- Sets the bearing preload of a small motor from behind, and then takes its rearward thrust.
- Datum: the rear face of the rear bearing's outer ring.
- Bearing: outside 13. Only the outer ring, from 11.2 to 12.7 diameter, may be pressed; the shields lie 0.15 lower.
- Shaft nut: 8.1 across its corners, 2 high, turning in the middle; the shaft's end stands 2.5 out.
- Aluminium end cap: internal thread M13.5 x 0.5, from 0.2 in front of the datum to the cap's rear face 3.35 behind it. A label closes the hole there.
- The bearing's face may stray 0.5 forward or 0.4 back.
- Load: 82.5 N thrust and 20 N preload.
- Adjusted by hand through the open rear, then held by thread lock, which cures once the preload is set; 2,000 a year.

The 0.5 pitch moves the ring 0.014 mm in 10 degrees, fine enough to set a preload by hand. The ring must also follow the bearing 0.5 forward and 0.4 back. I give it an unthreaded nose of 12.7 diameter, 0.6 long with its chamfer, which reaches past the end of the cap's thread: it can go 0.8 in. At 2.8 overall it can come 0.5 out before it meets the label.

The bore is 10.6. It clears the shaft nut's corners by more than 1 mm, and the nose still lands on the outer ring, since the shields lie lower.

Brass C360 cuts a clean fine thread and doesn't gall in the aluminium cap. Nose and thread are turned in one chucking, so the face presses square. The load, at most about 100 N, is slight for a thread of this diameter.

Two slots, 1.5 wide and 0.6 deep across the rear face, take a tubular key that passes over the shaft's end.

The model, in CadQuery:

```python
"""Preload ring. M13.5 x 0.5. Its nose stands on z = 0 and touches the outer ring alone; the slots take a tubular key."""

import cadquery as cq

LEAD_IN = 0.3  # chamfer at the thread's rear end
RING_D = 13.5
RING_L = 2.8
RING_BORE = 10.6
RING_NOSE_D = 12.7
RING_NOSE = 0.6
RING_SLOT_W, RING_SLOT_H = 1.5, 0.6

r, nose, bore = RING_D / 2, RING_NOSE_D / 2, RING_BORE / 2
ring = (
    cq.Workplane("XZ")
    .polyline([(bore, 0), (nose, 0), (nose, RING_NOSE - (r - nose)), (r, RING_NOSE), (r, RING_L - LEAD_IN), (r - LEAD_IN, RING_L), (bore, RING_L)])
    .close()
    .revolve(360, (0, 0, 0), (0, 1, 0))
)
slots = (
    cq.Workplane("XY")
    .workplane(offset=RING_L - RING_SLOT_H)
    .box(2 * RING_D, RING_SLOT_W, RING_SLOT_H, centered=(True, True, False))
)

result = ring.cut(slots)
```
